Inside a robot's wrist, a small motor drives tools directly at 1,500 rpm, with 1.4 N m at peak. The shaft between them is yours. Positions are from the rear face of the motor hub.

The hub has a 5.04 mm bore and ends at 29; a set screw bears at 7. Retaining compound bonds the shaft into the hub, and the two then go in from the motor's side, tool end first. From 48 to 136 the shaft runs inside another, slower shaft with a 5.8 mm bore. A lip seal for 5 mm sits there from 48 to 52, and a plain bush of 5.04 bore from 128 to 136. The tool's socket lies just beyond 136 and has a D-shaped bore, 5 mm with its flat 1.7 from the centre. Another shaft in the tool starts at 144.

The tool end is in fresh water. Two shafts a year.

Seal, bush and hub all ask for 5 mm, so the question is whether that is strong and stiff enough. At 1.4 N m the shear stress is 16 × 1.4/(π × 0.005³) = 57 MPa, and about 90 at the flat that drives the tool. 303 stainless carries both. The shaft twists about 2° at peak, which a spinning tool does not notice.

The free span from the hub to the bush is 99 mm. Its first bending speed is above 50,000 rpm, far from 1,500.

Ground bar already has the size and finish that the lip seal needs. I cut it to 140 mm, chamfer the ends by 0.5 so they do not cut the seal, and mill one flat. The flat is 0.85 to 0.9 deep and 3.5 long. It starts 0.5 beyond the slow shaft's end, so the full round stays in the bush. The tip stops 4 mm short of the tool's other shaft.

This end goes through the seal first, and the flat ends in a step up to 0.9 high, which the chamfer does not reach. Left sharp, it can nick the lip, so I round the step's edge by 0.3, deburr the flat's long edges and polish them all. About two thirds of the step stays sheer and could still catch the lip, so fill the flat flush with hard wax before the shaft goes in, and pick the wax out once the tip stands clear of the slow shaft.

The socket's flat is 1.7 from the centre, so a flat 0.8 deep would leave no play. Mine leaves 0.05 to 0.1. The model below has it 0.9 deep.

CAD program (CadQuery, mm):

```python
"""Fast shaft. z points to the tool, and the motor hub's rear face is at z = -48."""

import cadquery as cq

EDGE = 0.5  # lead-in on turned edges
FAST_STACK = (-48, -34)
FAST_R = 2.5
FAST_TIP = 92
FLAT_Z = FAST_TIP - 3.5
FLAT_DEPTH = 0.9  # 0.85 to 0.9, for play in the tool's socket
STEP_ROUND = 0.3  # on the edge of the step that ends the flat; polished, for the lip seal

CUT_R = FAST_R + 0.002  # keeps the cut's wall just off the shaft's surface

shaft = (
    cq.Workplane("XY", origin=(0, 0, FAST_STACK[0]))
    .circle(FAST_R)
    .extrude(FAST_TIP - FAST_STACK[0])
    .faces("|Z")
    .edges()
    .chamfer(EDGE)
)

# the flat that drives the tool's socket, with its rounded step
flat_cut = (
    cq.Workplane("YZ")
    .moveTo(0, FLAT_Z)
    .lineTo(CUT_R - STEP_ROUND, FLAT_Z)
    .tangentArcPoint((CUT_R, FLAT_Z - STEP_ROUND), relative=False)
    .lineTo(CUT_R, FLAT_Z - 0.5)
    .lineTo(3, FLAT_Z - 0.5)
    .lineTo(3, FAST_TIP + 1)
    .lineTo(0, FAST_TIP + 1)
    .close()
    .revolve(360, (0, 0), (0, 1))
    .intersect(
        cq.Workplane("XY", origin=(FAST_R - FLAT_DEPTH, 0, FLAT_Z - 1))
        .box(5, 10, FAST_TIP + 2 - (FLAT_Z - 1), centered=(False, True, False))
    )
)

result = shaft.cut(flat_cut)
```
